The shin half of a prosthetic knee carries axle, damper, electronics and the leg's tube. Millimetres from the knee axis, leg straight:

- Axle: Ø12, in two flanged bushes 12 × 14 × 9 with 1 mm flanges. The head between them is 37.7 wide and bends 120°.
- Stop rollers on the head: Ø15, 26 forward, 16.5 up; 4.6 kN at worst.
- Soft stops are wanted at full bend.
- Damper: 45.7 wide, on a Ø10 pin 146 down and 2 forward; 5.4 kN. It is fitted from behind.
- Tube: Ø30, 40 deep, top 169 down, 160 Nm; a separate clamp squeezes the joint.
- Front: room for a 34 × 50 × 10 cell and a 37 × 68 board under a screwed cover.
- Calf cover brackets: two M4 screws in each flank, 120 down, 3 and 27 back.
- Bearing caps: three M2.5 screws in each ear, 12 from the axis, one straight below it and two 30° above the level, fore and aft.
- Electrics: a Ø6 hole for the angle sensor's lead in the inner flank, 26 forward and 15 down; a Ø8 charge port in the outer flank, 8 forward and 90 down; Ø8 holes for grommets, four through the web and one through the floor into the tube.
- Past the rollers and the soft stops, the head's cheeks land flat on the frame: on the ledge beside the rollers' bar, and on the back edges.
- Low mass; sweat and rain; 200 a year.

Bearings, damper pin and tube must line up, and the part must be light. It is therefore one piece, milled from a 7075 block; bearing and pivot bores are reamed through both walls in one set-up. Bare 7075 pits in sweat, fastest beside the stainless bushes and pins, so the finished frame is anodised 15 µm thick and sealed before anything is fitted. About a third of the coat stands proud of the metal, 5 µm a side, and closes a bore by 0.01 mm; bearing and pivot bores are reamed that much over size and come out at H7. A thick hard coat would cost the 7075 more of its fatigue strength.

Two side walls and a front web leave the back open for the damper. The walls are 5 mm thick; less the bore's chamfer, the pin bears there with 2.7 kN / (4.6 × 10 mm) = 59 MPa. They thicken to 8 mm at the ears, the bush's length behind its flange. The ears stand 40 mm apart: the head, two flanges and 0.3 mm of play.

The web is 9 mm thick. A pocket 6 mm deep in its front takes cell and board, and its corner radii suit a cutter. On top, a bar has a trough of the rollers' own radius, so they bed over an area instead of a line.

Two pockets in the back edges hold rubber pads for full bend. The Ø36 neck is slit at front and back so that the clamp can close it on the tube.

The model, in CadQuery:

```python
"""Knee frame. Two side walls, a front web and a floor on a slit neck for the standard 30 mm tube."""

import math
import cadquery as cq

SIDES = (1, -1)  # inner side (+x), outer side (-x); the toes point to -y
POINT = math.tan(math.radians(20))


def polar(r, degrees):
    return r * math.cos(math.radians(degrees)), r * math.sin(math.radians(degrees))


PIVOT_Y, PIVOT_Z = -2, -146  # lower damper pivot
TUBE_D = 30
TUBE_INSERTION = 40
EAR_INNER = 20
WRAP = 1
AXLE_D = 12
PIVOT_D = 10
EAR_R = 16
ROLLER_Y = -26
ROLLER_Z = 16.5
ROLLER_D = 15
FRAME_HALF, FRAME_FRONT, FRAME_EDGE, WALL_INNER, WEB_BACK = 28, -31, 2, 23, -22
LEDGE_Z, STOP_BAR_TOP, STOP_BAR_HALF = 8.8, 10, 19.5  # a bar on the ledge has the trough in which the stop rollers land when the leg is straight
FLUTE_Y, FLUTE_ENDS, FLUTE_WIDE, FLUTE_DEEP = -23, (-27, -95), 5, 1  # a flute runs down each side rail
FRAME_FLOOR, NECK_TOP, FRAME_END, NECK_D, NECK_SLIT, SLIT_TOP = -166, -177, -209, 36, 2, -182
TUBE_TOP = FRAME_END + TUBE_INSERTION


def frame_side(ledge, nose):
    """The side view with its calf bulge"""
    return [(20, NECK_TOP), (42, -128, 50), (42, -84, 40), (EAR_R, -46, 30), (EAR_R, EAR_R, EAR_R), (-EAR_R * POINT, EAR_R, EAR_R),
            (-EAR_R * POINT - (EAR_R - ledge) / math.tan(math.radians(40)), ledge, 9), (FRAME_FRONT, ledge, nose), (FRAME_FRONT, -171, 4), (-22.5, NECK_TOP)]


FRAME_BACK = frame_side(LEDGE_Z, 3)
FRAME_FLANK = [(21, NECK_TOP), (FRAME_HALF, -157, 20), (FRAME_HALF, 20)]
FRAME_ROOM = [(18, FRAME_FLOOR, 9), (WALL_INNER, -156, 9), (WALL_INNER, -39, 9), (EAR_INNER, -32, 9), (EAR_INNER, 30)]
BAY_HALF, BAY_TOP, BAY_END, BAY_FLOOR, BAY_R = 19.5, -4, -160, -25, 4.5  # pocket for the cell and the board
WAIST_Z, WAIST_R, WAIST_BLEND = -67, 5.3, 4.1  # the bay narrows round the housing's middle screws
AXLE_CAP_TURN = 210
SENSOR_CAP_TAIL = 30
AXLE_CAP_BOLT_R = 12
AXLE_CAP_BOLTS = (60, 180, 300)
SENSOR_HOLE = polar(SENSOR_CAP_TAIL, AXLE_CAP_TURN)
PAD_D, PAD_DEEP, PAD_X, PAD_Z = 5, 4, 23.5, -30  # two pads take the knock out of the flexion stop
BRACKET_Z, BRACKET_BOLTS = -120, (3, 27)
PORT_Y, PORT_Z, PORT_D = -8, -90, 8
HOUSING_BOLTS = [(s * x, z) for x, z in ((15, 2), (BAY_HALF, WAIST_Z), (12, -165)) for s in SIDES]
BOARD_Z = -110
BOARD_HOLES = [(s * 14.5, y) for y in (22, -22) for s in SIDES]
GROMMETS, FLOOR_GROMMET_Y, SLEEVE_HOLE = [(11.5, -154), (-11.5, -154), (0, -154), (-8, -64)], -6, 6
GROMMET_HOLE = 8


def outline(workplane, corners):
    """A closed wire from corners (u, v) or (u, v, radius)."""
    points, arcs = [cq.Vector(*c[:2]) for c in corners], []
    for k, (p, corner) in enumerate(zip(points, corners)):
        if len(corner) < 3:
            arcs.append((p, None, p))
            continue
        back, ahead = (points[k - 1] - p).normalized(), (points[(k + 1) % len(points)] - p).normalized()
        half, r = math.acos(back.dot(ahead)) / 2, corner[2]
        arcs.append((p + back * (r / math.tan(half)), p + (back + ahead).normalized() * (r / math.sin(half) - r), p + ahead * (r / math.tan(half))))
    end = arcs[-1][2]
    path = workplane.moveTo(end.x, end.y)
    for a, m, b in arcs:
        if (a - end).Length > 1e-5:
            path = path.lineTo(a.x, a.y)
        if m is not None:
            path = path.threePointArc((m.x, m.y), (b.x, b.y))
        end = b
    return path.close()


def symmetric(workplane, side):
    """The outline of one side's corners and their mirror image."""
    return outline(workplane, [*side, *((-c[0], *c[1:]) for c in side[::-1])])


def side_view(x):
    return cq.Workplane("YZ", origin=(x, 0, 0))


def front_view(y):
    return cq.Workplane("XZ", origin=(0, y, 0))


# body
frame = outline(side_view(-FRAME_HALF), FRAME_BACK).extrude(2 * FRAME_HALF)
frame = frame.faces("<X or >X").edges().fillet(FRAME_EDGE)
frame = frame.intersect(symmetric(front_view(60), FRAME_FLANK).extrude(120))

# stop bar and its trough
stop_bar = cq.Workplane("XY").box(2 * STOP_BAR_HALF, WEB_BACK - FRAME_FRONT, STOP_BAR_TOP, centered=(True, False, False)).translate((0, FRAME_FRONT, 0))
trough = side_view(-FRAME_HALF).center(ROLLER_Y, ROLLER_Z).circle(ROLLER_D / 2).extrude(2 * FRAME_HALF)
frame = frame.union(stop_bar).cut(trough)

# flutes
for s in SIDES:
    flute = (side_view(s * FRAME_HALF - FLUTE_DEEP).center(FLUTE_Y, sum(FLUTE_ENDS) / 2)
             .slot2D(FLUTE_ENDS[0] - FLUTE_ENDS[1] + FLUTE_WIDE, FLUTE_WIDE, 90).extrude(2 * FLUTE_DEEP))
    frame = frame.cut(flute)

# neck
neck_end = cq.Workplane("XY", origin=(0, 0, FRAME_END))
frame = frame.union(neck_end.circle(NECK_D / 2).extrude(NECK_TOP - FRAME_END))

# room between the walls
frame = frame.cut(symmetric(front_view(WEB_BACK), FRAME_ROOM).extrude(-80))

# bay in the front
bay = (front_view(BAY_FLOOR).center(0, (BAY_TOP + BAY_END) / 2).rect(2 * BAY_HALF, BAY_TOP - BAY_END).extrude(10)
       .edges("|Y").fillet(BAY_R))
waist = front_view(BAY_FLOOR).center(BAY_HALF, WAIST_Z).circle(WAIST_R).extrude(10)
bay = bay.cut(waist).cut(waist.mirror("YZ"))
bay = bay.edges("|Y").filter(lambda e: abs(e.Center().z - WAIST_Z) < WAIST_R + 1).fillet(WAIST_BLEND)
frame = frame.cut(bay)

# tube socket, floor grommet and slit
frame = frame.cut(neck_end.circle((TUBE_D + 0.15) / 2).extrude(TUBE_INSERTION))  # takes drawn tube of 29.9 to 30.1
frame = frame.faces("<Z").edges(cq.selectors.RadiusNthSelector(0)).chamfer(0.8)
frame = frame.cut(cq.Workplane("XY", origin=(0, FLOOR_GROMMET_Y, TUBE_TOP)).circle(GROMMET_HOLE / 2).extrude(FRAME_FLOOR - TUBE_TOP))
frame = frame.cut(neck_end.rect(NECK_SLIT, NECK_D + 2).extrude(SLIT_TOP - FRAME_END))

# axle and pivot bores
# H7 after anodising: reamed 0.01 over, which the coat closes
frame = frame.cut(side_view(-FRAME_HALF).circle(AXLE_D / 2 + WRAP).extrude(2 * FRAME_HALF))
frame = frame.cut(side_view(-FRAME_HALF).center(PIVOT_Y, PIVOT_Z).circle(PIVOT_D / 2).extrude(2 * FRAME_HALF))
# the bushes go in from between the ears
frame = frame.edges("%CIRCLE").filter(lambda e: math.hypot(e.Center().y, e.Center().z) < 1).chamfer(0.5)
frame = frame.edges(cq.selectors.NearestToPointSelector((FRAME_HALF, PIVOT_Y, PIVOT_Z))).chamfer(0.4)

# side holes
for s in SIDES:
    side = side_view(s * FRAME_HALF)
    cap_bolts = [polar(AXLE_CAP_BOLT_R, AXLE_CAP_TURN + a) for a in AXLE_CAP_BOLTS]
    frame = frame.cut(side.pushPoints(cap_bolts).circle(2.5 / 2).extrude(-s * (FRAME_HALF - EAR_INNER)))
    frame = frame.cut(side.pushPoints([(y, BRACKET_Z) for y in BRACKET_BOLTS]).circle(4 / 2).extrude(-s * (FRAME_HALF - WALL_INNER)))
frame = frame.cut(side_view(FRAME_HALF).center(*SENSOR_HOLE).circle(SLEEVE_HOLE / 2).extrude(-(FRAME_HALF - BAY_HALF + 2.5)))
frame = frame.cut(side_view(-FRAME_HALF).center(PORT_Y, PORT_Z).circle((PORT_D + 0.1) / 2).extrude(FRAME_HALF - WALL_INNER))

# back holes
frame = frame.cut(front_view(EAR_R).pushPoints([(s * PAD_X, PAD_Z) for s in SIDES]).circle(PAD_D / 2).extrude(PAD_DEEP))

# front holes: M3 threads with the pilot drill's end, then the board's screws and the grommets
tap = (cq.Workplane("XY", origin=(0, FRAME_FRONT, 0))
       .polyline([(0, 0), (1.5, 0), (1.5, 5.5), (1.25, 5.5), (1.25, 6.5), (0, 6.5 + 1.25 * POINT)]).close()
       .revolve(360, (0, 0, 0), (0, 1, 0)))
for x, z in HOUSING_BOLTS:
    frame = frame.cut(tap.translate((x, 0, z)))
web = front_view(BAY_FLOOR)
frame = frame.cut(web.pushPoints([(x, BOARD_Z + y) for x, y in BOARD_HOLES]).circle(2.5 / 2).extrude(BAY_FLOOR - WEB_BACK))
frame = frame.cut(web.pushPoints(GROMMETS).circle(GROMMET_HOLE / 2).extrude(BAY_FLOOR - WEB_BACK))

result = frame
```
